Inside a round padlock, four upright pins carry the catch and stop the key's cam. This piece holds their feet and places them in the rear shell. Datum: body centre, y toward the staple notch.

- Pins at (14.5, −1), (11.18, −9.32), (−11.18, −9.32) and (−15.5, 1.5), each with a 2.5 mm tenon to be riveted.
- The piece lies flat on the shell's floor, which is clear to a radius of 21 mm.
- The floor has two domes at (±8, −3), 4.47 mm across at the foot and 1 mm high.
- The notch wall's foot reaches 13.7 mm from (0, 16.5), then runs outward 24° from y on both sides.
- The lock plug's end, 9.5 mm across at (0, −4.5), stands 1.6 mm above the floor. A blow may drive it down.
- Loads: about 90 N sideways at the first pin, 10 N at the next two.
- Damp. 200,000 a year.

Stainless 304 strip suits the damp and welds to the shell. At 1.2 mm thick the plate leaves 0.4 mm under the plug's end, so the plug turns freely but a blow on it ends on solid plate.

It is blanked in one stroke as a disc of 19.75 mm radius. A relief of 15 mm radius about (0, 17) keeps its edge at y = 2, about 0.8 mm clear of the notch wall's rounded foot.

Two 4.5 mm holes drop over the domes with 0.03 mm of play, so the plate finds its place without a jig. The domes are lower than the plate is thick and do not stand through it.

The pin holes are 2.6 mm, wider than the thickness, so they punch well. Each is countersunk to 3.8 mm at 90° on the shell side. The riveted feet then finish flush, and the plate lies flat for spot welding.

The part in FreeCAD (millimetres):

```python
"""Bottom plate."""

import math

import FreeCAD as App
import Part
from FreeCAD import Vector

PLUG_Y = -4.5
DIMPLE_X = 8
DIMPLE_Y = -3
DIMPLE_HOLE_D = 4.5
DIMPLES = [(side * DIMPLE_X, DIMPLE_Y) for side in (-1, 1)]
RING_R = 24
BAR_D = 8
PLATE_T, PLATE_PLAY = 1.2, 0.25  # the top plate, on the pins' upper ends, has the same radius and guides the shackle's ring
PLATE_R = RING_R - BAR_D / 2 - PLATE_PLAY
RELIEF_Y, RELIEF_R = 17, 15  # the bottom plate clears the notch
POST_D = 4
RIVET_HOLE_D = 2.6
RIVET_HEAD_D = 3.8
PIVOT = (14.5, -1)
BRACE = (-15.5, 1.5)  # out of line with the pivot, so that the top plate fits one way up only
ARM_AT, KEY_OVERRUN = -43.5, 1  # degrees: the cam's arm as locked, and its overrun to the stop pin
ARM_W = 4
STOP_ALONG = 11.5
STOP_ACROSS = (ARM_W + POST_D) / 2
STOP_AT = math.radians(ARM_AT + KEY_OVERRUN)
STOP = (
    STOP_ALONG * math.cos(STOP_AT) - STOP_ACROSS * math.sin(STOP_AT),
    PLUG_Y + STOP_ALONG * math.sin(STOP_AT) + STOP_ACROSS * math.cos(STOP_AT),
)
POSTS = [STOP, (-STOP[0], STOP[1]), BRACE]

# turned so that the disc's seam falls in the relief
disc = Part.makeCylinder(PLATE_R, PLATE_T).rotated(Vector(0, 0, 0), Vector(0, 0, 1), 90)
plate = disc.cut(Part.makeCylinder(RELIEF_R, PLATE_T, Vector(0, RELIEF_Y, 0)))
tips = [
    edge
    for edge in plate.Edges
    if isinstance(edge.Curve, Part.Line) and edge.CenterOfMass.y > PLATE_R / 2
]
plate = plate.makeFillet(PLATE_T, tips)
for x, y in DIMPLES:
    plate = plate.cut(Part.makeCylinder(DIMPLE_HOLE_D / 2, PLATE_T, Vector(x, y, 0)))

# the rivet heads sink into the underside
head_r = RIVET_HEAD_D / 2
for x, y in (PIVOT, *POSTS):
    at = Vector(x, y, 0)
    plate = plate.cut(Part.makeCylinder(RIVET_HOLE_D / 2, PLATE_T, at))
    plate = plate.cut(Part.makeCone(head_r, 0, head_r, at))  # 90 degrees

result = plate
Part.show(result)
```
